Inside a scooter damper's hollow rod, a needle throttles the oil to set the return speed. Distances run along the rod from the axis of the adjuster stem, which crosses it at a right angle.
- Stem: a cone of 30 degrees to its own axis, 3.4 mm across at its small end. It screws in small end first, and half a turn from fully open that end is level with the rod's axis. In three turns it pushes the needle 0.87 mm, up to its seat.
- Rod bore: 4.5 mm (+0.02/0) from 5.5 to 15.5 mm, then 4.3 mm.
- Seat: the edge of a 2 mm hole at 54.9 mm. Oil enters by side holes 1 mm before it.
- An O-ring, 3 x 1, must seal in the 4.5 mm stretch against 200 bar. The stem presses the needle to one side.
- Opening: from shut to at least 1 mm².
- Oil pressure alone brings the needle back.
- Make 20,000 a year.

At 200 bar the oil pushes the needle on to the stem with 20 × 15.9 mm² = 318 N. The heel is therefore a cone that lies along the stem's cone, so they touch on a line and not a point, and it is case hardened.

The O-ring's cord is only 1 mm, and a wide gap would let the pressure force it out. On both sides of its groove the needle is ground to 4.48 mm h6, leaving at most 0.05 mm even when pushed to one side. Past 11 mm from the heel it drops to 4.2 mm, to run free in the drilled bore.

The last 6 mm is thinned to 2.6 mm so that oil from the side holes reaches the seat. The point tapers at 15 degrees a side to 1.3 mm; drawn back 0.87 mm, it opens about 1.25 mm².

It is 11SMnPb30 steel, turned at both ends from drawn rod, with land and shank ground centreless in one plunge.

The model, in OpenSCAD:

```openscad
/*
Needle, along z from its heel toward the seat.

Half a turn from fully open, the heel (z = 0) is 1.93 mm from the stem's axis.
Names in _X are stations from the eye at the rod's end, 13.5 mm before the stem's axis.
*/

$fn = 96;

POINT = tan(20) / 2;  // length of a 140 degree drill point for each mm of diameter
BODY_X = 51.5;
HEAD_L = 14;
CUSHION_T = 4.4;
CUSHION_SQUEEZE = 0.4;
BOSS_GAP = 0.6;
BOSS_TO = HEAD_L + CUSHION_T - CUSHION_SQUEEZE - BOSS_GAP;
STACK_X = BODY_X + BOSS_TO + BOSS_GAP;
ROD_X = 19;
JOURNAL_TO = STACK_X - ROD_X;
ROD_BORE = 4.5;
ROD_DRILL = 4.3;
ROD_BORE_L = JOURNAL_TO - 1.5;
BLEED_D = 2;
BLEED_AT = ROD_BORE_L + (ROD_DRILL - BLEED_D) * POINT;
STEM_X = 13.5;
STEM_P = 0.5;
TURNS_IN = 2.5;
NECK_D = 3.4;
CONE_FROM = 0;
CONE_ANGLE = 30;
SMALL_GROOVE_W = 1.3;
NEEDLE_D = ROD_DRILL - 0.1;
NEEDLE_RING = 3;
NEEDLE_RING_AT = 7;
NEEDLE_LAND_D = ROD_BORE - 0.02;  // ground, so that the O-ring has no gap to be forced into
NEEDLE_LAND_TO = 11;
HEEL_D = 0.8;
TAPER_D = 2.6;
TAPER_TIP_D = 1.3;
TAPER_ANGLE = 15;
TAPER_L = 6;
LIFT = TURNS_IN * STEM_P * tan(CONE_ANGLE);
NEEDLE_X = STEM_X + NECK_D / 2 + (HEEL_D / 2 - CONE_FROM) * tan(CONE_ANGLE);
TAPER = 2 * tan(TAPER_ANGLE);
NEEDLE_L = ROD_X + BLEED_AT - LIFT - NEEDLE_X + (BLEED_D - TAPER_TIP_D) / TAPER;  // its seat is the knob's clockwise stop

// [diameter, z]
NEEDLE_HEEL = [[HEEL_D, 0], [NEEDLE_LAND_D, (NEEDLE_LAND_D - HEEL_D) / 2 * tan(CONE_ANGLE)]];  // lies along the stem's cone
NEEDLE_STEP = [[NEEDLE_LAND_D, NEEDLE_LAND_TO], [NEEDLE_D, NEEDLE_LAND_TO]];
NEEDLE_POINT = [
    [NEEDLE_D, NEEDLE_L - TAPER_L - (NEEDLE_D - TAPER_D) / 2],
    [TAPER_D, NEEDLE_L - TAPER_L],
    [TAPER_D, NEEDLE_L - (TAPER_D - TAPER_TIP_D) / TAPER],
    [TAPER_TIP_D, NEEDLE_L],
];

module needle() {
    outline = [for (p = concat(NEEDLE_HEEL, NEEDLE_STEP, NEEDLE_POINT)) [p[0] / 2, p[1]]];
    rotate_extrude()
        polygon(concat([[0, 0]], outline, [[0, NEEDLE_L]]));
}

// O-ring groove
module groove() {
    translate([0, 0, NEEDLE_RING_AT])
        linear_extrude(SMALL_GROOVE_W)
            difference() {
                circle(d = ROD_BORE);
                circle(d = NEEDLE_RING);
            }
}

difference() {
    needle();
    groove();
}
```
